- An adjustable hard stop for a pneumatic piston, and the end of its cylinder. Datum: the housing's end face; plus is inward.
- Housing bore: 29 mm to +6, then 27 mm (threads can be cut) to +18.5.
- Piston: 18 mm nose, to be stopped at -1.8, adjustable by ±0.58 mm, which turns the output by ±3°.
- Cylinder liner: 23.92 mm rim, its end at +0.2, to be supported.
- A clamp with a 29 mm bore grips the sleeve from 0 to -7.
- A cover bolts on at -7.8, with a 14.95 mm spigot 4.2 mm long. It carries a 9.95 mm screw head that must not move further in than -3.3. A 6 mm absorber button passes through.
- Loads: 503 N from the piston at rest on the stop, about 730 N through the cover while braking, 8 bar inside.
- 3,000 a year.

A fine thread gives the setting: on M28 x 1, 0.58 mm is a little over half a turn. It is cut in the housing's 27 mm bore.

The 28.95 mm collar does two jobs. Outside the housing the clamp grips it; inside it carries the O-ring. The liner's rim needs a 24 mm bore, so only 1.3 mm of wall is left under the O-ring groove. That calls for steel, and 42CrMo4 can also be hardened where the piston lands.

A 1.5 mm web with an 8 mm hole lets the absorber's button through. Its inner face is the piston's stop, and its outer face stops the screw head. The spigot's socket is 15 mm across, so the rim of the piston's nose lands over solid metal.

Six M2.5 threads hold the cover, and before that a pin wrench turns the sleeve by them. Collar, thread and stop face are turned in one chucking.

CAD program (build123d, mm):

```python
"""Stop sleeve. Its Z runs inward from the face under the cover, so the housing's end face is at z = 7.8."""

import math
from build123d import *

HOLE_CHAMFER = 0.3
LEAD_IN = 0.5
MODULE = 1
TEETH = 22
PITCH_R = MODULE * TEETH / 2
SWING = 180
STROKE = math.radians(SWING) * PITCH_R
PLAY = 0.05
GLAND_W = {1: 1.3, 1.5: 2}  # cord: groove width
SQUEEZED = 0.8  # gland depth over cord
TURNED_LEAD_ANGLE = 20  # of the lead-ins for O-rings in turned bores
SMALL_CHAMFER = 0.2
SKIRT_BORE_D = 24  # it carries the liner's rim
PISTON_L = 87
FINE_PITCH, RELIEF_W = 1, 2
STOP_X = (PISTON_L + STROKE) / 2
SLEEVE_D, SLEEVE_X = 29, 66.8
SLEEVE_COLLAR_L, SLEEVE_L, SLEEVE_GLAND_Z = 12.8, 21.3, 10.8
SLEEVE_WEB_Z, SLEEVE_WEB_D = 4.5, 8  # the web stops the stroke adjuster before the absorber can bottom
SLEEVE_THREAD, SLEEVE_RELIEF_D = 28, 26.7  # M28 x 1: one turn moves the end position 5.2 degrees
SLEEVE_STOP_Z, SLEEVE_STEP_Z, SLEEVE_POCKET_D = SLEEVE_X - STOP_X, 7.2, 20.5
COVER_PCD, COVER_SCREWS, COVER_SCREW = 24, 6, 2.5
COVER_TAP = 5.1
COVER_DRILL = 5.8
SPIGOT_D = 15
COARSE = {2.5: 0.45, 3: 0.5, 4: 0.7, 5: 0.8, 6: 1}
TAP_RUN_OUT = 2  # pitches drilled past a thread


def core(thread):
    """Tap drill of a coarse thread."""
    return round(thread - COARSE[thread], 2)


def gland_root(bore, cord):
    return bore - 2 * SQUEEZED * cord


def taper_length(large_d, small_d, angle):
    return (large_d - small_d) / 2 / math.tan(math.radians(angle))


def seal_lead(d, z, way):
    """The two corners of a turned bore's lead-in for an O-ring, from its mouth at z, going in that way."""
    return [(d + 2 * LEAD_IN, z), (d, z + way * taper_length(d + 2 * LEAD_IN, d, TURNED_LEAD_ANGLE))]


def half_section(outline):
    """The half section of a round piece, from corners (diameter, z)."""
    with BuildSketch(Plane.XZ) as section:
        Polygon(*[(d / 2, z) for d, z in outline], align=None)
    return section.sketch


def groove(d, root_d, z, width):
    """The half section of a groove that starts at z."""
    return half_section([(root_d, z), (d, z), (d, z + width), (root_d, z + width)])


def gland(bore, cord, z):
    """The half section of an outside O-ring groove about z."""
    return groove(bore, gland_root(bore, cord), z - GLAND_W[cord] / 2, GLAND_W[cord])


def bore_tool(steps, chamfer=0.0, point=0, lead=45):
    """A stepped hole down from z = 0: steps (diameter, depth), a mouth chamfered at the angle lead, and a drill's point of that angle."""
    outline, z = [(0, 0)], 0
    for d, depth in steps:
        outline += [(d + 2 * chamfer, 0), (d, -taper_length(d + 2 * chamfer, d, lead))] if chamfer and z == 0 else [(d, -z)]
        outline.append((d, -depth))
        z = depth
    outline.append((0, -z - (steps[-1][0] / 2 / math.tan(math.radians(point / 2)) if point else 0)))
    with BuildPart() as tool:
        revolve(half_section(outline), Axis.Z)
    return tool.part


def tapped(thread, depth, drilled=None, chamfer=SMALL_CHAMFER):
    """A blind tapped hole."""
    return bore_tool([(thread, depth), (core(thread), drilled or depth + TAP_RUN_OUT * COARSE[thread])], chamfer, 140)


def sleeve_outline(stock=0.0):
    """From the cover's face to the thread's end; stock is left on the collar's diameter."""
    collar = SLEEVE_D - PLAY + stock
    return [(collar - 2 * HOLE_CHAMFER, 0), (collar, HOLE_CHAMFER), (collar, SLEEVE_COLLAR_L - SMALL_CHAMFER), (collar - 2 * SMALL_CHAMFER, SLEEVE_COLLAR_L),
            (SLEEVE_THREAD, SLEEVE_COLLAR_L), (SLEEVE_THREAD, SLEEVE_L - 0.7 * FINE_PITCH), (SLEEVE_THREAD - 1.4 * FINE_PITCH, SLEEVE_L)]


def sleeve_bore(stock=0.0):
    """From the skirt's mouth in over the hard stop to the web's bore."""
    skirt = SKIRT_BORE_D - stock
    return [(SKIRT_BORE_D + 2 * HOLE_CHAMFER, SLEEVE_L), (skirt, SLEEVE_L - HOLE_CHAMFER - stock / 2), (skirt, SLEEVE_STEP_Z), (SLEEVE_POCKET_D, SLEEVE_STEP_Z),
            (SLEEVE_POCKET_D, SLEEVE_STOP_Z), (SLEEVE_WEB_D, SLEEVE_STOP_Z)]


def sleeve_socket():
    """For the stop cover's spigot: from the cover's face in to the web's bore."""
    return [*seal_lead(SPIGOT_D, 0, 1), (SPIGOT_D, SLEEVE_WEB_Z), (SLEEVE_WEB_D, SLEEVE_WEB_Z)]


ring, seal_groove = half_section([*sleeve_outline(), *sleeve_bore(), *reversed(sleeve_socket())]), gland(SLEEVE_D, 1.5, SLEEVE_GLAND_Z)
relief, screw_hole = groove(SLEEVE_D, SLEEVE_RELIEF_D, SLEEVE_COLLAR_L, RELIEF_W), tapped(COVER_SCREW, COVER_TAP, COVER_DRILL)
with BuildPart() as sleeve:
    revolve(ring, Axis.Z)
    revolve(seal_groove, Axis.Z, mode=Mode.SUBTRACT)
    revolve(relief, Axis.Z, mode=Mode.SUBTRACT)
    with PolarLocations(COVER_PCD / 2, COVER_SCREWS, start_angle=30), Locations(Rot(180, 0, 0)):
        add(screw_hole, mode=Mode.SUBTRACT)

result = sleeve.part
```
